- Joins a brake's armature to its turning hub. It must pass on the braking torque without play, yet let the armature move along the axis.
- Hub: three M1.6 screws on a 52 mm circle at 0, 120 and 240°. They pull the spring 0.1 mm below the hub's flange, as preload.
- Armature: three M1.6 screws on the same circle at 60, 180 and 300°.
- Travel from open to shut is 0.2 mm, at every start and stop.
- The spring must draw the armature off when the magnet is cancelled, but take only a few percent of the magnet's 245 N when shut.
- Torque: 0.9 Nm, both ways.
- There is free space between 40 and 60 mm diameter.
- 2,000 a year, no press tools.

A splined armature would rattle, so a flat ring does the work: stiff in its plane and soft across it. The six screws alternate between hub and armature, which makes six equal spans of 27 mm.

The ring is 58 mm outside and 46 mm inside, 6 mm wide and 0.4 mm thick. I estimate 3 N when open and 8 N when shut, about 3 % of the magnet's pull; both are to be measured. Between the screw heads about 24 mm of each span is free. At 0.3 mm total deflection the bending stress is 3 × 190,000 × 0.4 × 0.3 / 24² = 120 MPa, low for hard 301 strip, so frequent braking should not tire it.

The torque puts 0.9 / 0.026 = 35 N along the ring, shared by all spans. The blank is laser-cut from strip and stays flat, with six 1.8 mm holes. The preload comes from the hub, so no forming is needed.

CAD program (CadQuery, mm):

```python
"""Brake leaf spring."""

import math
import cadquery as cq

CLEAR = {1.6: 1.8, 2: 2.2, 2.5: 2.9, 3: 3.4}
LEAF_T, LEAF_PCD, LEAF_W = 0.4, 52, 6  # it pulls back with 3 N when open and 8 N when shut
LEAF_SCREW = 1.6
LEAF_HUB_ANGLES, LEAF_ARMATURE_ANGLES = [0, 120, 240], [60, 180, 300]


def circle_points(pcd, angles):
    return [(pcd / 2 * math.cos(math.radians(a)), pcd / 2 * math.sin(math.radians(a))) for a in angles]


leaf = (
    cq.Workplane("XY")
    .circle((LEAF_PCD + LEAF_W) / 2)
    .circle((LEAF_PCD - LEAF_W) / 2)
    .pushPoints(circle_points(LEAF_PCD, LEAF_HUB_ANGLES + LEAF_ARMATURE_ANGLES))
    .circle(CLEAR[LEAF_SCREW] / 2)
    .extrude(LEAF_T)
)

result = leaf
```
